The magnets of a drone's outrunner motor need something behind them that closes their magnetic circuit and holds them against spinning off. Heights count from the motor's mounting face.

- Magnets: a set of 22 poles, 44.4 mm outside and 41.5 mm inside, from 8 to 22 mm, 18 g, bonded in place.
- Above, an aluminium hub has a spigot of 44.58 mm from 24.8 to 26.5 mm, and a shoulder of 46.5 mm at 26.5 mm.
- Below, the fixed motor foot reaches up to 5 mm.
- Speed up to 7,100 rpm.
- Every gram flies, six times over.
- Outdoor air, without any housing round it.

Closing a magnetic circuit calls for iron, so this is a plain ring of mild steel, turned from seamless tube and painted against rust.

The bore is 44.5 mm. That leaves the magnets 0.1 mm for glue and presses on the hub's spigot by 0.08 mm. The outside is 46.5 mm, flush with the hub's shoulder, so the wall is 1 mm. The ring runs from 6 to 26.5 mm: 1 mm clear of the foot, and up to the shoulder.

Spinning loads it little: at 7,100 rpm the magnets' 0.018 × 743² × 0.0215 = 214 N gives 2.4 MPa in the wall behind them. The press fit stretches the upper end by up to 0.18%, past the yield of mild steel, so its grip is to be tested.

Magnetism sets the limit. Half of each 6.1 mm pole returns through 1 mm of steel. With some 0.7 T in the gap that is about 2 T, close to saturation. A thicker wall would carry more flux, but I choose the lower mass.

The model, in build123d:

```python
"""Flux ring."""

import math
from build123d import *

CUT = Mode.SUBTRACT
BELL_D = 46.5
FLUX_BORE = 44.5
FLUX_Z = (6, 26.5)


def rod(d, z0, z1, at=((0, 0),), on=Plane.XY, draft=0, mode=Mode.ADD):
    """Round bosses or bores, d across at z0; with draft they narrow toward z1."""
    height = abs(z1 - z0)
    radii = [d / 2, d / 2 - height * math.tan(math.radians(draft))][::1 if z1 > z0 else -1]
    with Locations(*(on.location * Pos(x, y, (z0 + z1) / 2) for x, y in at)):
        if draft:
            Cone(*radii, height, mode=mode)
        else:
            Cylinder(d / 2, height, mode=mode)


with BuildPart() as flux:
    rod(BELL_D, *FLUX_Z)
    rod(FLUX_BORE, *FLUX_Z, mode=CUT)

result = flux.part
```
